This piece closes the underside of an indexing table's iron housing and carries the spindle's lower bearing. Datum: spindle axis, z = 0 at the housing's underside, mm.

- Housing seat at z = 11, facing down, round a D-shaped opening: front radius 70, flat back at y = 98, corners 12. The recess is 13.5 larger all round; nothing may pass below z = 0.
- Two 6 mm dowels stand 8 out of the seat at (69.8, −32.5) and (−77, 45). Their distance scatters by ±0.06.
- Six M5 holes are tapped in the seat for this piece's screws, at (±38.5, −66.7), (±77, 15) and (±42, 105).
- Bearing 6007 (35 × 62 × 14) at z = 10 to 24, fitted from below. Its nut and washer, 57.2 across, lie beneath.
- A gear's thrust washer, 60.4 × 69, rests on this piece at z = 27.
- Loads at the bearing: 2.6 kN upward, 2.5 kN sideways.
- Grease stays in, cutting oil out, by a 2 mm O-ring cord. The piece must come off again for service.
- 300 a year.

A plate with a raised hub, needed 300 times a year, suits a sand casting in grey iron, milled on both sides.

The plate is 10 thick and lies 1 above the underside. The hub, 78 across, leaves 8 of wall round the bearing, and its top carries the whole thrust washer. The bearing meets a 3 mm shoulder above it, so the upward pull presses the cover on to its seat, and the six M5 screws do not carry it. Shear in the shoulder is 2,600 / (π × 62 × 3) = 4.4 MPa. Below the seat, a room of 66 clears the nut's washer.

Two round holes would fight the dowels' scatter. One is round; the other is a slot of 6.04 × 6.4 that points at the first, with 0.2 to each side along it. Both are cut in one set-up with the bearing seat.

The O-ring's groove follows the opening, inside all the holes. Two M6 threads take jacking screws.

The part in FreeCAD (millimetres):

```python
"""Bottom cover."""

from math import cos, radians, sin, sqrt

import FreeCAD as App
import Part
from FreeCAD import Vector


def polar(radius, angle):
    return Vector(radius * cos(radians(angle)), radius * sin(radians(angle)), 0)


LEAD = 0.5
RING_FIT = 0.01
SLIP = 0.04
COUNTERBORE = {5: (5.5, 9.5, 5.5), 6: (6.6, 11, 6.5)}  # clearance hole, counterbore, its depth
DOWEL_D = 6
FOOT_X = 42
CHAMBER_R = 70
CHAMBER_BACK = 98
CHAMBER_CORNER = 12
COVER_LAP = 13
SEAT_Z = 11
COVER_Z, COVER_T = 1, 10
GASKET_LINE = 1.75
GASKET_GROOVE_W = 2.5
GASKET_GROOVE_DEPTH = 1.5
HUB_D, HUB_TOP, NUT_ROOM_D, BEARING_SHOULDER = 78, 27, 66, 3
LOWER_BEARING, LOWER_Z = (35, 62, 14), 10  # 6007-2RS
COVER_BOLT_LINE = 7  # from the chamber's wall
COVER_LINE = CHAMBER_R + COVER_BOLT_LINE
COVER_SCREWS = [polar(COVER_LINE, 240), polar(COVER_LINE, 300), *(Vector(s * COVER_LINE, 15, 0) for s in (1, -1)),
                *(Vector(s * FOOT_X, CHAMBER_BACK + COVER_BOLT_LINE, 0) for s in (1, -1))]
COVER_DOWELS = [polar(COVER_LINE, 335), Vector(-COVER_LINE, 45, 0)]
COVER_SLOT_L, COVER_SLOT_W = 6.4, DOWEL_D + SLIP  # the first dowel places the cover; the second clocks it, in a slot that points at the first
JACK_M, JACK_HOLES = 6, [polar(COVER_LINE, 205), Vector(COVER_LINE, 45, 0)]  # screws in these lift it off its dowels


def chamber_outline(grow=0.0, z=0.0):
    """The D of the mechanism's chamber, grown all round."""
    r, back, corner = CHAMBER_R + grow, CHAMBER_BACK + grow, CHAMBER_CORNER + grow
    x, y, mid = r - corner, back - corner, corner / sqrt(2)
    edges = [
        Part.LineSegment(Vector(r, 0, z), Vector(r, y, z)),
        Part.Arc(Vector(r, y, z), Vector(x + mid, y + mid, z), Vector(x, back, z)),
        Part.LineSegment(Vector(x, back, z), Vector(-x, back, z)),
        Part.Arc(Vector(-x, back, z), Vector(-x - mid, y + mid, z), Vector(-r, y, z)),
        Part.LineSegment(Vector(-r, y, z), Vector(-r, 0, z)),
        Part.Arc(Vector(-r, 0, z), Vector(0, -r, z), Vector(r, 0, z)),
    ]
    return Part.Face(Part.Wire([e.toShape() for e in edges]))


def cover_slot(z=0.0):
    """The second dowel's slot, along the line between the two dowels."""
    first, second = COVER_DOWELS
    r = COVER_SLOT_W / 2
    x = COVER_SLOT_L / 2 - r
    edges = [
        Part.LineSegment(Vector(-x, -r, 0), Vector(x, -r, 0)),
        Part.Arc(Vector(x, -r, 0), Vector(x + r, 0, 0), Vector(x, r, 0)),
        Part.LineSegment(Vector(x, r, 0), Vector(-x, r, 0)),
        Part.Arc(Vector(-x, r, 0), Vector(-x - r, 0, 0), Vector(-x, -r, 0)),
    ]
    slot = Part.Face(Part.Wire([e.toShape() for e in edges]))
    slot.Placement = App.Placement(second + Vector(0, 0, z), App.Rotation(Vector(1, 0, 0), first - second))
    return slot


bore, top = (LOWER_BEARING[1] - RING_FIT) / 2, LOWER_Z + LOWER_BEARING[2]
clear, sink, depth = COUNTERBORE[5]

cover = chamber_outline(COVER_LAP, COVER_Z).extrude(Vector(0, 0, COVER_T))
hub = Part.makeCylinder(HUB_D / 2, HUB_TOP - COVER_Z - COVER_T, Vector(0, 0, COVER_Z + COVER_T))
cover = cover.fuse(hub).removeSplitter()

section = [(0, COVER_Z), (NUT_ROOM_D / 2, COVER_Z), (NUT_ROOM_D / 2, LOWER_Z),
           (bore + LEAD, LOWER_Z), (bore, LOWER_Z + LEAD), (bore, top),
           (bore - BEARING_SHOULDER, top), (bore - BEARING_SHOULDER, HUB_TOP), (0, HUB_TOP)]
profile = Part.Face(Part.makePolygon([Vector(r, 0, z) for r, z in section + section[:1]]))
cover = cover.cut(profile.revolve(Vector(0, 0, 0), Vector(0, 0, 1), 360))

holes = []
for p in COVER_SCREWS:
    base = p + Vector(0, 0, COVER_Z)
    holes.append(Part.makeCylinder(clear / 2, COVER_T, base))
    holes.append(Part.makeCylinder(sink / 2, depth, base))
for p in JACK_HOLES:
    holes.append(Part.makeCylinder(JACK_M / 2, COVER_T, p + Vector(0, 0, COVER_Z)))
holes.append(Part.makeCylinder(DOWEL_D / 2, COVER_T, COVER_DOWELS[0] + Vector(0, 0, COVER_Z)))
holes.append(Part.makeCone(DOWEL_D / 2, DOWEL_D / 2 + LEAD, LEAD, COVER_DOWELS[0] + Vector(0, 0, SEAT_Z - LEAD)))
for hole in holes:
    cover = cover.cut(hole)

cover = cover.cut(cover_slot(COVER_Z).extrude(Vector(0, 0, COVER_T)))
mouth = COVER_DOWELS[1] + Vector(0, 0, SEAT_Z)
cover = cover.makeChamfer(LEAD, [e for e in cover.Edges if e.BoundBox.ZMin > SEAT_Z - 0.01
                                 and (e.CenterOfMass - mouth).Length < COVER_SLOT_L / 2])

outer, inner = (chamber_outline(GASKET_LINE + s * GASKET_GROOVE_W / 2, SEAT_Z - GASKET_GROOVE_DEPTH)
                .extrude(Vector(0, 0, GASKET_GROOVE_DEPTH)) for s in (1, -1))
cover = cover.cut(outer.cut(inner))

result = cover
Part.show(result)
```
